In a robot joint, this part holds the front bearing of the motor's shaft and keeps gear grease out of the motor. Depths run from the housing's shelf toward the gear.
- Housing: an 85.04 mm bore behind the shelf, on the rear bearing's axis; a 110 mm bore in front of it.
- Motor: its stator is glued into the same 85.04 mm bore, and its windings, 80.4 mm across, reach to 2 mm behind the shelf.
- Gear: its rim clamps this part at 3 mm depth with twelve M4 screws on a 102 mm circle. Inside the rim there is a room 62 mm across; the gear's turning hub begins at 21 mm.
- Shaft 25 mm; bearing 25 x 37 x 7, from 0 to 7 mm.
- Wave spring, 29.6 x 35.2 mm, 2 mm high as fitted, pushes the bearing toward the motor with 200 N. Gear thrust reaches 190 N the other way; knocks may exceed it.
- Shaft seal 25 x 32 x 4.
- 12,000 a year.

Both bearings must share one axis, so this part centres in the 85 mm bore, not in the gear's. Its spigot is 85.06 mm, a light press, and 2.5 mm high; its 82 mm bore clears the motor's windings by 0.8 mm all round. It is turned from 6061-T6, with spigot and bearing seat cut in one chucking.

The 109.6 mm flange is 3 mm thick and is clamped by the gear's own screws, so it needs none itself. A 45 mm hub reaches 14.7 mm down inside the gear.

The bearing seat ends in a shoulder at 7.25 mm. The spring floats the bearing 0.25 mm off it, and a knock is caught there. Below, the spring stands with its whole width on a web 1.2 mm thick; the shear there is 200 / (π × 32 × 1.2) = 1.7 MPa. The seal presses against the web's other side, from the gear's end, so neither part disturbs the other.

CAD program (CadQuery, mm):

```python
"""Large bearing carrier."""

import cadquery as cq

GLUE_PLAY = 0.02
PRESS = 0.01
EDGE = 0.4  # lead-in chamfer
SCREW_CLEAR = 4.5
PRELOAD_HEIGHT = 2  # of the wave spring as fitted
ROTOR_FLOAT, ROTOR_STOP = 0.25, 0.8  # of the front bearing over its stop in the carrier, and that shoulder's width


class CarrierSpigot:
    wall = 1.5
    height = 2.5
    rim_play = 0.2


class CarrierWeb:
    """Between the preload spring and the motor seal."""
    thick = 1.2
    gap = 1.5  # round the rotor shaft


class Large:
    """A joint's frame: z runs along its axis from the output to the cap, and x out through the neck. The levels follow from the parts' heights."""
    seam = 63.4

    # strain wave gear unit, size 25
    gear_r = 55
    gear_circle = 51
    spline_h = 11
    ring_h = 17
    brim_h = 3
    gear_count = 12
    gear_start = 0

    # housing, carrier and output flange
    hub_r = 22.5
    carrier_h = 3

    # frameless motor, rotor shaft, bearings 6805 and seals
    stator_r = 42.5
    shaft_r = 12.5
    bearing_r = 18.5
    bearing_h = 7
    seal_wall = 3.5
    seal_h = 4

    carrier_r = gear_r - CarrierSpigot.rim_play
    seat_r = stator_r + GLUE_PLAY
    z_gear = -seam
    z_ring = z_gear + spline_h
    z_carrier = z_ring + ring_h + brim_h
    z_shelf = z_carrier + carrier_h
    z_front = z_shelf - bearing_h
    z_preload = z_front - PRELOAD_HEIGHT
    z_motor_seal = z_preload - CarrierWeb.thick


def chamfered(points):
    """The corners of a closed outline, where a third number is a chamfer."""
    corners = []
    for before, point, after in zip(points[-1:] + points[:-1], points, points[1:] + points[:1]):
        here = cq.Vector(*point[:2])
        spots = [here + (cq.Vector(*end[:2]) - here).normalized() * point[2] for end in (before, after)] if len(point) == 3 else [here]
        corners += [(spot.x, spot.y) for spot in spots]
    return corners


def turned(points):
    """A body of revolution about z through (r, z) points with chamfers."""
    return cq.Workplane("XZ").polyline(chamfered(points)).close().revolve(360, (0, 0), (0, 1))


def carrier_section(s):
    """z = 0 lies on the housing's shelf, with the gear at negative z, and the spigot sits tight in the stator's seat, which is bored with the rear bearing's.
    The spring under the front bearing outweighs the gear's thrust at peak torque, 190 N; a shoulder round it stops a knock.
    The spring stands on a web with its whole width, and the motor seal is pressed against that web from the gear's side."""
    floor, stop, stop_r = s.z_preload - s.z_shelf, s.z_front - s.z_shelf - ROTOR_FLOAT, s.bearing_r - ROTOR_STOP
    r, seal_r, web_r, seal_floor = s.carrier_r, s.shaft_r + s.seal_wall, s.shaft_r + CarrierWeb.gap, s.z_motor_seal - s.z_shelf
    end = seal_floor - s.seal_h - 0.5
    spigot_r, inner_r, top = s.seat_r + PRESS, s.stator_r - CarrierSpigot.wall, CarrierSpigot.height
    return [(seal_r, end, 0.3), (s.hub_r, end, 0.8), (s.hub_r, -s.carrier_h, 1), (r, -s.carrier_h), (r, 0, 0.6), (spigot_r, 0), (spigot_r, top, 0.3), (inner_r, top), (inner_r, 0),
            (s.bearing_r, 0, EDGE), (s.bearing_r, stop), (stop_r, stop), (stop_r, floor), (web_r, floor), (web_r, seal_floor), (seal_r, seal_floor)]


def make_bearing_carrier(s):
    return (
        turned(carrier_section(s))
        .copyWorkplane(cq.Workplane("XY"))
        .polarArray(s.gear_circle, s.gear_start, 360, s.gear_count)
        .hole(SCREW_CLEAR)
    )


result = make_bearing_carrier(Large)
```
